The lower end of a lamp's swing arm needs a journal to turn on. Take the arm's end face as datum and measure down.

Above it is steel tube, 12.7 mm outside and 10.7 mm inside. Below, from 0.5 mm on, is a brass block with a 12 mm reamed bore; a nylon washer in it, 11 mm across, offers its top at 32.9 mm. A friction ring, 8 mm wide, sits between you and the bore with its top at 14.5 mm; it wants a seat 10.8 mm in diameter. A fixed 4 mm dog, centred at 27 mm, with its tip 4.3 mm from the axis, must limit the turn to 160 degrees and prevent lifting out. At mid-swing it lies opposite the arm's reach.

An insulating sleeve, 6.1 mm outside, lines the way for the leads. Expect 10 N m against the dog and 4.9 N m of bending. 3,000 a year.

The dog decides the material. It bears with its flank, 2 mm off its centre line, where the round journal has already fallen away to 5.6 mm from the axis. Ten N m at 5.0 mm radius is 2.0 kN, on a contact 1.3 mm deep and 4 mm wide: 380 MPa at every hard push. S355 would yield, so I turn the spindle from 42CrMo4, as sold at about 30 HRC.

The journal is 11.95 mm, 0.05 mm under its bore, and 32.9 mm long, so it stands on the washer. A 10.6 mm spigot goes 18 mm up into the tube and is brazed; the length spreads the bending.

The stop slot is 4.6 mm wide and runs part of the way round. Its ends are drilled flat, so that the dog strikes them squarely, and a cutter clears the stretch between. The floor at 4 mm radius leaves 1 mm of wall round the 6 mm wire way, which grips the insulating sleeve. The ring's groove is 8.2 mm wide, 0.1 mm free at each side. The running face is masked when the brazed arm is plated.

CAD program (OpenSCAD, mm):

```openscad
// Spindle.

$fn = 96;

SWING = 160;
WIRE_WAY = 6;
BRAZE_GAP = 0.1;
PLAY = 0.05;
EDGE = 0.3;
BLOCK_H = 60;
BORE = 12;
BORE_L = 34;
ARM_GAP = 0.5;
SPIGOT_L = 18;
WALL_DOG = 4;
WALL_STOP_Z = 3.5;
NYLON_T = 1.6;
SPRING_TOP = -14.5;
SPRING_WIDTH = 8;
SPRING_ROOM = 0.6;
SPRING_PLAY = 0.1;
TUBE_D = 12.7;
ARM_WALL = 1;
ARM_SPIGOT = TUBE_D - 2 * ARM_WALL - BRAZE_GAP;
ARM_FOOT = BLOCK_H / 2 + ARM_GAP;
JOURNAL_L = ARM_GAP + BORE_L - NYLON_T;
JOURNAL = BORE - PLAY;
SLOT_Z = WALL_STOP_Z - ARM_FOOT;
SLOT_WIDTH = WALL_DOG + 0.6;
SLOT_MIDDLE = 180;
SLOT_SWEEP = SWING - 6;
SLOT_FLOOR = 4;
CUTTER_D = 10.5;
RUN_OUT = 17;

eps = 0.01;

// A point at radius r and an angle in degrees.
function polar(r, angle) = r * [cos(angle), sin(angle)];

// Points along an arc about the origin.
function arc(r, from, to, steps = 60) =
    [for (i = [0:steps]) polar(r, from + (to - from) * i / steps)];

module stop_slot() {
    start = SLOT_MIDDLE - SLOT_SWEEP / 2 + RUN_OUT;
    end = SLOT_MIDDLE + SLOT_SWEEP / 2 - RUN_OUT;
    outer = SLOT_FLOOR + CUTTER_D;

    translate([0, 0, SLOT_Z]) {
        linear_extrude(SLOT_WIDTH, center = true) {
            polygon(concat(arc(SLOT_FLOOR, start, end), arc(outer, end, start)));
            // The cutter's round at each end of its way.
            for (a = [start, end])
                rotate(a)
                    translate([SLOT_FLOOR + CUTTER_D / 2, 0])
                        circle(d = CUTTER_D);
        }
        for (a = [-SLOT_SWEEP / 2, SLOT_SWEEP / 2])
            rotate(SLOT_MIDDLE + a)
                translate([SLOT_FLOOR, 0, 0])
                    rotate([0, 90, 0])
                        cylinder(d = SLOT_WIDTH, h = JOURNAL);
    }
}

// The ring that a friction spring's groove takes away.
module spring_groove() {
    top = SPRING_TOP + SPRING_PLAY;
    bottom = SPRING_TOP - SPRING_WIDTH - SPRING_PLAY;

    translate([0, 0, bottom])
        linear_extrude(top - bottom)
            difference() {
                circle(d = BORE);
                circle(r = BORE / 2 - SPRING_ROOM);
            }
}

module spindle() {
    difference() {
        rotate_extrude()
            polygon([
                [0, -JOURNAL_L],
                [JOURNAL / 2 - EDGE, -JOURNAL_L],
                [JOURNAL / 2, -JOURNAL_L + EDGE],
                [JOURNAL / 2, 0],
                [ARM_SPIGOT / 2, 0],
                [ARM_SPIGOT / 2, SPIGOT_L - EDGE],
                [ARM_SPIGOT / 2 - EDGE, SPIGOT_L],
                [0, SPIGOT_L]
            ]);
        translate([0, 0, -JOURNAL_L - eps])
            cylinder(d = WIRE_WAY, h = JOURNAL_L + SPIGOT_L + 2 * eps);
        spring_groove();
        stop_slot();
    }
}

spindle();
```
